A wire feeder of 5.5 kg rides behind the elbow of a welding robot; this bracket holds it. Datum: the elbow axis, x to the right from the midplane, y back, z up.

The elbow offers a flat, upright face at y = 94 with M6 threads at x = −44 and −18, z = 45 and 67. Keep clear of earth studs at x = 13, z = 52 and 76, a grease plug at x = −34, z = 0, and cable grommets 31 mm across at x = −22 and 30, z = 116.

The feeder's wire line must lie at z = 200, and its feet are 102 mm below that. They have M6 threads, open downward, at x = −60 and 20, y = 205 and 305. Its centre of mass is at y = 265, z = 189.

The arm shakes it with up to 5 g, thousands of times a day. Indoor dust and spatter. 300 a year.

Leg and shelf can be one sheet with a single bend, laser-cut and folded, so there is no weld to crack at the corner.

The force is 5.5 × 9.81 × 5 = 270 N. The elbow swings, so the force can point up, down, forward or back, or between these. The centre of mass lies 168 mm behind the leg's upper screw row and 122 mm above it, so the longest lever is √(168² + 122²) = 208 mm: 56 N m. The weakest section is the leg at the upper screw row, 62 mm wide less two 6.6 mm holes. With 6 mm sheet the stress is 56,000 / (48.8 × 6² / 6) = 191 MPa. S355 keeps a factor of 1.9 on yield; S235 would leave 1.2, which is little for a part that is shaken all day. Fatigue at the screw holes still has to be tested.

The leg runs from x = −62 to 0, clear of the earth studs, and ends at z = 35, above the grease plug. The shelf's top at z = 98 passes just under the grommets. Behind them it widens to 112 mm, which leaves 16 mm beside the feeder's screws. The inner bend radius is 9 mm, one and a half times the thickness. Zinc plating keeps rust off.

The model, in CadQuery:

```python
"""Feeder bracket."""

import cadquery as cq

CLEARANCE = {6: 6.6}

ELBOW_BACK = 94
FEEDER_SHEET = 6
FEEDER_SHELF = 98
FEEDER_BRACKET_SCREWS = [(x, z) for z in (45, 67) for x in (-44, -18)]
FEEDER_SCREWS = [(x, y) for x in (-60, 20) for y in (205, 305)]
FEEDER_BEND = 9
FEEDER_LEG, FEEDER_TABLE = (-62, 0, 35), (-76, 36, 150, 322)  # x from, x to, bottom; x from, x to, y from, y to

(a, b, bottom), reach = FEEDER_LEG, FEEDER_BEND + FEEDER_SHEET
left, right, front, back = FEEDER_TABLE
inner, under, start = ELBOW_BACK + FEEDER_SHEET, FEEDER_SHELF - FEEDER_SHEET, ELBOW_BACK + reach + 1

leg = (
    cq.Workplane("YZ", origin=(a, 0, 0))
    .moveTo(ELBOW_BACK, bottom)
    .lineTo(inner, bottom)
    .lineTo(inner, under - FEEDER_BEND)
    .tangentArcPoint((inner + FEEDER_BEND, under), relative=False)
    .lineTo(start, under)
    .lineTo(start, FEEDER_SHELF)
    .lineTo(ELBOW_BACK + reach, FEEDER_SHELF)
    .tangentArcPoint((ELBOW_BACK, FEEDER_SHELF - reach), relative=False)
    .close()
    .extrude(b - a)
)

shelf = (
    cq.Workplane("XY", origin=(0, 0, under))
    .polyline([
        (a, start), (b, start), (b, front - 30), (right, front + 20),
        (right, back), (left, back), (left, front + 20), (a, front - 30),
    ])
    .close()
    .extrude(FEEDER_SHEET)
    .edges("|Z and (not <Y)")
    .fillet(10)
)

bracket_holes = (
    cq.Workplane("XZ", origin=(0, inner, 0))
    .pushPoints(FEEDER_BRACKET_SCREWS)
    .circle(CLEARANCE[6] / 2)
    .extrude(FEEDER_SHEET)
)
feeder_holes = (
    cq.Workplane("XY", origin=(0, 0, under))
    .pushPoints(FEEDER_SCREWS)
    .circle(CLEARANCE[6] / 2)
    .extrude(FEEDER_SHEET)
)

result = leg.union(shelf).cut(bracket_holes).cut(feeder_holes)
```
